- Job: take 350 W from a server processor's lid and pass it to five heat pipes.
- Datum: the plane where the part rests on its aluminium frame, at the centre; z rises toward the processor.
- Processor: package 56.5 mm (x) by 77.5 mm (y), its lid lying within that. The lid touches at z = 1.5, and the face there is flat within 0.08 mm after assembly.
- Frame: 4.5 mm thick, with an opening of 40 × 76 mm, corners 3.5 mm. The part is soldered to it.
- Pipes: 6 mm diameter, along y, 7 mm apart, axes at z = -3.5, soldered in. They bend away toward -z beyond y = ±24.
- Load: 1,200 N between frame and processor.
- Quantity: 20,000 a year.

Heat has to spread sideways to pipes 14 mm off centre, so the plate is copper; aluminium would roughly double that temperature drop.

A flange of 56 × 80 × 1.5 mm covers the package to within 0.25 mm a side and rests on the frame, overlapping the opening by 8 mm along its long sides and 2 mm at its ends. That is 1,440 mm² for 1,200 N, or 0.8 MPa. A tongue of 39.8 × 75.8 mm fills the opening with 0.1 mm a side for solder.

The tongue ends level with the pipe axes, so each 6.1 mm groove takes half a pipe and the pipes are laid in from its open side. Between pipe and processor 1.95 mm of copper remains, and ribs of 0.9 mm stand between the grooves.

The plate is milled from bar. The grooves run out at both ends, so a cutter passes straight through. It is nickel plated before soldering, and the contact face is skimmed bare and flat afterwards, from stock left for that.

CAD program (FreeCAD, mm):

```python
"""Contact plate. z = 0 where it lies on the frame."""

import FreeCAD as App
import Part
from FreeCAD import Vector

PIPE_COUNT = 5
PIPE_SEAT = 6.1
PIPE_PITCH = 7
BASE_L = 118
BASE_T = 4.5
WINDOW_W = 40
WINDOW_L = 76
WINDOW_R = 3.5
PLATE_W, PLATE_L, PLATE_T, PLATE_R, TONGUE_PLAY = 56, 80, 1.5, 2, 0.2  # contact face for the 56.5 x 77.5 LGA4677 package
PIPE_RISE = 1  # pipe centre above the frame's underside


def rounded_box(width, length, height, radius, z):
    box = Part.makeBox(width, length, height, Vector(-width / 2, -length / 2, z))
    upright = [e for e in box.Edges if abs(e.tangentAt(e.FirstParameter).z) > 0.9]
    return box.makeFillet(radius, upright)


def pipe_grooves(z):
    grooves = []
    for i in range(PIPE_COUNT):
        centre = Vector((i - (PIPE_COUNT - 1) / 2) * PIPE_PITCH, 0, z)
        for direction in (Vector(0, -1, 0), Vector(0, 1, 0)):
            grooves.append(Part.makeCylinder(PIPE_SEAT / 2, BASE_L / 2, centre, direction))
    return grooves


tongue = rounded_box(
    WINDOW_W - TONGUE_PLAY,
    WINDOW_L - TONGUE_PLAY,
    BASE_T - PIPE_RISE,
    WINDOW_R,
    PIPE_RISE - BASE_T,
)

plate = rounded_box(PLATE_W, PLATE_L, PLATE_T, PLATE_R, 0)
plate = plate.fuse(tongue)
plate = plate.cut(pipe_grooves(PIPE_RISE - BASE_T))

result = plate
Part.show(result)
```
